Needed: the floor of a mill's vertical drive housing, which also guides the lower end of the ball screw. Datum: the screw's axis and the floor's upper face.

- The back plate's face is 30 mm behind the axis and reaches 12 mm below the datum. It has M4 threads 10 mm deep at ±33 mm, 6 mm below the datum.
- The sheet cover's inner faces are 30.5 mm ahead and 66 mm to each side; its lower edge is 4 mm down.
- The screw ends 11 mm down, in a 26 x 8 mm ball bearing that must be free to move lengthways.
- A rubber buffer with an M5 x 6 stud stands 15.5 mm ahead and 48 mm to one side. An overrun at full speed puts 300 N on it, a slow stall up to 815 N with the head's weight.
- With the head up, the tool's tip is 21 mm below the datum; stay above it.
- Chips and spray; visible from the front. 200 a year.

I mill this from 6061 plate and paint it black. The bearing needs depth but the cover ends only 4 mm down, so the middle, 78 mm wide, is 12 mm thick and two 4 mm wings end flush with the cover. At 131 x 60 mm it leaves 0.5 mm to the sheet.

The bearing's bore is 26 mm and 8.5 mm deep, over a 22 mm hole. Nothing clamps the outer ring, so it can slide as the screw warms.

Two M4 x 30 screws reach the back plate from the front, through counterbores 37 mm deep, and enter it by 7 mm. They are the weak point. On a single buffer, a 300 N overrun acts 45.5 mm out: 13.7 N m over the 6 mm from screw to lower edge is 2.3 kN, and the screw beside the buffer takes about 2.8 kN. A slow stall at 815 N would bring it to 7.6 kN, too much for an M4 of class 8.8, whose proof load is 5.1 kN. The limit switch can't be counted on here, since the head only reaches the buffer when the switch has failed. With one buffer the plate would bear only 5.1 / 7.6, or two thirds, of the stall load. So it has a second M5 thread, 15.5 mm ahead and 48 mm to the other side, where the head's other runner comes down, and I ask the drive housing's designer to add a second buffer of the same kind there. Both must be fitted. The load is then central: 815 N x 45.5 mm / 6 mm is 6.2 kN, or 3.1 kN on each screw, which holds. Two buffers are twice as stiff as one, so the overrun at full speed rises to about 1.41 x 300 N, or 420 N, which is still well below the stall.

The part in build123d (millimetres):

```python
"""Z end plate. Closes the Z housing below and holds the floating bearing, about the Z screw. Its two wings end flush with the cover."""

from build123d import *

PX = (1, 0, 0)
NX = (-1, 0, 0)
DOWN = (0, 0, -1)
LOW = (Align.CENTER, Align.CENTER, Align.MIN)
SIDES = (-1, 1)
PITCH = {3: 0.5, 4: 0.7, 5: 0.8, 6: 1, 8: 1.25, 12: 1.75}
CORE = {3: 2.5, 4: 3.3, 5: 4.2, 6: 5, 8: 6.8, 12: 10.2}
CLEARANCE = {3: 3.4, 4: 4.5, 5: 5.5, 6: 6.6, 8: 9}
COUNTERBORE = {3: 6.5, 4: 8, 5: 10, 6: 11}
LEAD_IN = 0.5
OVERRUN = 3
SEAT = 1
BLOCK_H = 28
HOUSING = 60
BEARING_W = 8
FLOATING_D = 26
FLOATING_SHOULDER = 22
NUT_BASE = 34
NUT_HOUSING_L = 30
BUFFER_T = 4
X_AXIS_X = 248
CROSS_T = 10
CROSS_W = 132
CROSS_BACK = X_AXIS_X - NUT_BASE
CROSS_FACE = CROSS_BACK - CROSS_T
Z_AXIS_X, Z_NUT_Z, Z_THREAD = CROSS_FACE - HOUSING / 2, 1256, 145
Z_HOUSING_Z = Z_NUT_Z + NUT_HOUSING_L / 2 + OVERRUN + BUFFER_T
Z_RAIL_Y = 48
END_PLATE_T, END_PLATE_BOSS, END_PLATE_SCREW_Y, END_PLATE_SINK = 12, 78, 33, 37
END_PLATE_TOP = Z_HOUSING_Z - Z_THREAD
COVER_BOTTOM = 1129
Z_SLIDE_BACK = Z_AXIS_X - NUT_BASE
RUNNER_X = CROSS_FACE + SEAT - BLOCK_H
HOLE_TABLE = []


def bore_out(points, way, d, depth, top=None):
    """Takes a cylinder, or a cone that begins `top` across, out of the part being built."""
    with Locations(*[Plane(Vector(p), z_dir=way).location for p in points]):
        if top:
            Cone(top / 2, d / 2, depth, align=LOW, mode=Mode.SUBTRACT)
        else:
            Cylinder(d / 2, depth, align=LOW, mode=Mode.SUBTRACT)


def listed(kind, points, way, **sizes):
    HOLE_TABLE.extend(dict(kind=kind, at=tuple(p), way=way, **sizes) for p in points)


def drilled(points, way, d, depth, through=True):
    bore_out(points, way, d, depth)
    listed("drill", points, way, d=d, depth=depth, through=through)


def sunk(points, way, m, sink):
    bore_out(points, way, COUNTERBORE[m], sink)
    listed("counterbore", points, way, d=COUNTERBORE[m], depth=sink)


def tapped(points, way, m, reach, through=False):
    """A thread for a screw that enters by `reach`; blind, it runs two pitches on and is drilled two more."""
    thread, depth = (reach, reach) if through else (reach + 2 * PITCH[m], reach + 4 * PITCH[m])
    bore_out(points, way, m, thread)
    if not through:
        bore_out(points, way, CORE[m], depth)
    listed("tap", points, way, m=m, d=CORE[m], thread=thread, depth=depth, through=through)


def bored(point, way, d, depth, through=False, fit=True, lead_in=False):
    """A milled bore; a fit is bored to H7 and always has a lead-in."""
    bore_out([point], way, d, depth)
    if fit or lead_in:
        bore_out([point], way, d, LEAD_IN, top=d + 2 * LEAD_IN)
    listed("bore", [point], way, d=d, depth=depth, through=through, fit=fit, lead_in=fit or lead_in)


def slab(xs, ys, zs, mode=Mode.ADD):
    """A box between two values on each axis."""
    with Locations(tuple(sum(v) / 2 for v in (xs, ys, zs))):
        Box(*(abs(v[1] - v[0]) for v in (xs, ys, zs)), mode=mode)


def across(size, middle=0):
    return middle - size / 2, middle + size / 2


Z_BUFFER = ((Z_SLIDE_BACK + RUNNER_X) / 2, Z_RAIL_Y)

wing = END_PLATE_TOP - COVER_BOTTOM
with BuildPart() as plate:
    slab(across(HOUSING), across(CROSS_W - 1), (-END_PLATE_T, 0))
    chamfer(plate.edges().filter_by(Axis.Z).group_by(Axis.X)[0], 2)
    for s in SIDES:
        slab(across(HOUSING), (s * END_PLATE_BOSS / 2, s * CROSS_W / 2), (-END_PLATE_T, -wing), Mode.SUBTRACT)
    bored((0, 0, 0), DOWN, FLOATING_SHOULDER, END_PLATE_T, through=True, fit=False)
    bored((0, 0, 0), DOWN, FLOATING_D, BEARING_W + 0.5)
    sunk([(-HOUSING / 2, s * END_PLATE_SCREW_Y, -END_PLATE_T / 2) for s in SIDES], PX, 4, END_PLATE_SINK)
    drilled([(HOUSING / 2, s * END_PLATE_SCREW_Y, -END_PLATE_T / 2) for s in SIDES], NX, CLEARANCE[4], HOUSING - END_PLATE_SINK)
    tapped([(Z_BUFFER[0] - Z_AXIS_X, s * Z_BUFFER[1], 0) for s in SIDES], DOWN, 5, wing, through=True)  # a buffer under each runner, so that both screws share the load

result = plate.part
```
